When the fan of a robot vacuum stops, this flap must close the dust bin's inlet, so that dirt doesn't fall back out. The inlet is an upright chimney. Measured from the centre of its top, the opening is 39 x 8 mm and the flat rim round it reaches 42.2 x 11.2.

Two pegs of 3.2 mm stand level with the rim at (±13, -11), with 5.6 mm heads that leave 0.5 mm beneath them; the heads are heat-staked once the flap is on. The filter hangs 14.6 mm above the rim. The fan gives 1,300 Pa, and the flap should open wide on a small part of it. It meets dust, hair and now and then a wash. We need 100,000 a year.

A sheet that bends does the job without a hinge pin for hair to wind round. Silicone stays supple and washes clean, and a plain outline can be cut on a steel-rule die.

The 0.5 mm thickness fills the space under the pegs' heads. The full 1,300 Pa on the 39 x 8 opening pushes with 0.4 N, and so thin a strip should bend 55 degrees on a fraction of that; this is to be tested.

The flap is 43 mm wide and 22 long. It covers the rim to its outer edge and 0.4 mm beyond at the sides and rear. The part that lifts, behind the pegs' heads, is 14.2 mm long, so it just clears the filter even when it stands upright.

Two 3.3 mm holes fit the pegs. With two of them, 26 mm apart, the flap can't turn off its opening.

The model, in FreeCAD:

```python
"""Flap. The centre of the chimney's top lies at (0, -6.5, 44). THROAT is the opening at the chimney's foot, 1 mm longer and wider than at its top."""

import FreeCAD as App
import Part
from FreeCAD import Vector

THROAT_Y = -6.5
THROAT = (40.0, 9.0)
CHIMNEY_TOP = 44.0
FLAP_T = 0.5
FLAP_PEG = (13, -17.5)
FLAP_HOLE = 3.3


def both(*points):
    """Each point, and its twin on the robot's right."""
    return [(hand * x, y) for x, y in points for hand in (1, -1)]


front = FLAP_PEG[1] - 5
back = THROAT_Y + THROAT[1] / 2 + 1.5
width = THROAT[0] + 2 * 1.5

# A piece that is cut from sheet.
flap = Part.makeBox(width, back - front, FLAP_T, Vector(-width / 2, front, CHIMNEY_TOP))
corners = [e for e in flap.Edges if e.BoundBox.ZLength > FLAP_T / 2]
flap = flap.makeFillet(3, corners)

holes = [Part.makeCylinder(FLAP_HOLE / 2, FLAP_T + 2, Vector(x, y, CHIMNEY_TOP - 1))
         for x, y in both(FLAP_PEG)]

result = flap.cut(holes)
Part.show(result)
```
